A tail control surface is built as two halves, joined end to end at the middle of its hinge line. This is the upper half. Measure x from the joint up the hinge line and y aft from it.

- Turns ±25° on a fixed 4 mm rod along the hinge line, in flanged plastic bushes of 5.5 outside diameter, 6 long, with a flange 9.5 × 0.75.
- A fixed rib 1.9 thick is centred on the joint and surrounds the rod as far as y 5.4.
- The fixed tail ahead has a hollow of radius 6.4 at x 0 and 5.3 at x 291. Its end wall is at x 294.
- The tail's trailing edge lies at y 56 at x 0 and y 48 at the top.
- Air load at full throw: about 0.1 N m about the hinge.
- Outdoors, -10 to 40 °C, in sun. The surface is held along its length at the joint.
- 120 a year.

The load is tiny, so low weight and a free hinge decide. Sintered PA12 makes the tapered, hollow shape in one piece without a mould.

The nose is round about the hinge, 5.4 mm in radius at the joint and 4.3 at the top, which keeps a 1 mm gap to the hollow. Flat flanks run back to a trailing edge 1 mm thick. Walls are 1 mm; the ends stay solid for 5 mm, and the last 30% of the chord is solid. A 4 mm hole in each end lets the powder out.

A 5.5 mm bore runs the whole length and clears the rod; its ends are reamed for the bushes. At the joint a recess of 1.95 mm makes room for half the rib and a bush flange, while the face behind y 7 is left for glue.

Nylon grows: 291 mm × 0.0001 × 40 K is 1.2 mm. The half ends 3 mm short of the wall, or about 2.2 after the flange.

The model, in CadQuery:

```python
"""Upper ruddervator. Here x starts at the root of the tail, so the joint lies at x = 355."""

import math
import cadquery as cq

RIB_T = 1.9
END_GAP = 1
BUSH_D = 5.5
BOOM_X = 590
TAIL_SLOPE = 45
ARCH_R = 185
TAIL_L = BOOM_X / math.cos(math.radians(TAIL_SLOPE)) - ARCH_R * math.tan(math.radians(TAIL_SLOPE))
TAIL_CHORD, TAIL_THICK, TAIL_HINGE, TAIL_WALL = (220, 160), (22, 14), 0.7, 1
TAIL_MID = 355
TAIL_END_GAP = 3  # a ruddervator is located at its middle hinge, and its ends are free to grow


def naca(u):
    """Half the thickness of a symmetric aerofoil of unit thickness, at the share u of its chord."""
    return 5 * (0.2969 * math.sqrt(u) - 0.126 * u - 0.3516 * u ** 2 + 0.2843 * u ** 3 - 0.1015 * u ** 4)


def tail_size(x):
    return [root + (top - root) * x / TAIL_L for root, top in (TAIL_CHORD, TAIL_THICK)]


def hinge_radius(x):
    return tail_size(x)[1] * naca(TAIL_HINGE)


def ruddervator_section(x, wall=0.0):
    r, end = hinge_radius(x), (1 - TAIL_HINGE) * tail_size(x)[0]
    flank = lambda y: r + (0.5 - r) * y / end - wall
    plane = cq.Workplane("YZ", origin=(x, 0, 0))
    if wall:
        corners = [(4, -flank(4)), (0.7 * end, -flank(0.7 * end)), (0.7 * end, flank(0.7 * end)), (4, flank(4))]
        return plane.polyline(corners).close().val()
    return (
        plane.moveTo(0, r)
        .threePointArc((-r, 0), (0, -r))
        .lineTo(end, -0.5)
        .lineTo(end, 0.5)
        .close()
        .val()
    )


x = (TAIL_MID, TAIL_L - TAIL_END_GAP)

body = cq.Solid.makeLoft([ruddervator_section(s) for s in x])
hollow = cq.Solid.makeLoft([ruddervator_section(s, TAIL_WALL) for s in (x[0] + 5, x[1] - 5)])
bore = cq.Workplane("YZ").circle(BUSH_D / 2).extrude(TAIL_L)
notch = cq.Workplane(origin=(TAIL_MID, -10, 0)).box(RIB_T + 2 * END_GAP, 17, 100, centered=(True, False, True))

part = cq.Workplane(obj=body).cut(cq.Workplane(obj=hollow)).cut(bore)
for start in (x[0] - 1, x[1] - 7):  # powder holes
    part = part.cut(cq.Workplane("YZ", origin=(start, 12, 0)).circle(4 / 2).extrude(8))

result = part.cut(notch)
```
